Purpose: carry the flight controller and its power module over the open well in a drone's hull.

Measure from the well's centre, at the top of four posts. The posts have M3 threads on radius 48 mm, on the x and y axes. The well is 112 mm square. The controller, 40 × 56 × 14 mm and 70 g, sits at the centre with its long side along y. The power module, 19 × 38 × 11 mm and 25 g, sits at x = 32 mm, also long along y. Both stick down with adhesive pads.

Leads come up from the arms, the battery and the power board through the well's four corners, around (±30, ±30) mm, and must pass freely. The space is dry but shakes at the rotors' 41 to 53 Hz. Live boards and leads lie close below. 300 a year.

The load is under 100 g, so the leads and the two footprints set the shape. A cross of two strips, each 108 × 46 mm, fits them. The strip along y is 6 mm wider than the controller, and the one along x holds the power module. The four corners stay open for the leads.

The strips end 6 mm beyond the screws, which leaves 2 mm to the well's walls. Inner and outer corners have 6 mm radii.

I cut it from 2 mm phenolic laminate. It is flat, light and stiff over the 96 mm between posts, and it insulates, so a loose lead below cannot short through it. A router cuts outline and holes in one clamping and needs no special tool. A laser would char the edges, and the char conducts. The four holes are 3.4 mm, for M3 with some play.

The model, in build123d:

```python
"""Avionics plate."""

import math
from build123d import *

M3_CLEAR = 3.4
POST_R = 48
PLATE_T = 2


def polar(r, angle):
    return (r * math.cos(math.radians(angle)), r * math.sin(math.radians(angle)))


def ring_of(r, count=4, start=0):
    return [polar(r, start + k * 360 / count) for k in range(count)]


with BuildPart() as plate:
    with BuildSketch() as sketch:
        RectangleRounded(2 * POST_R + 12, 46, 6)
        RectangleRounded(46, 2 * POST_R + 12, 6)
        fillet(sketch.vertices().sort_by_distance((0, 0, 0))[:4], 6)
        with Locations(*ring_of(POST_R)):
            Circle(M3_CLEAR / 2, mode=Mode.SUBTRACT)
    extrude(amount=PLATE_T)

result = plate.part
```
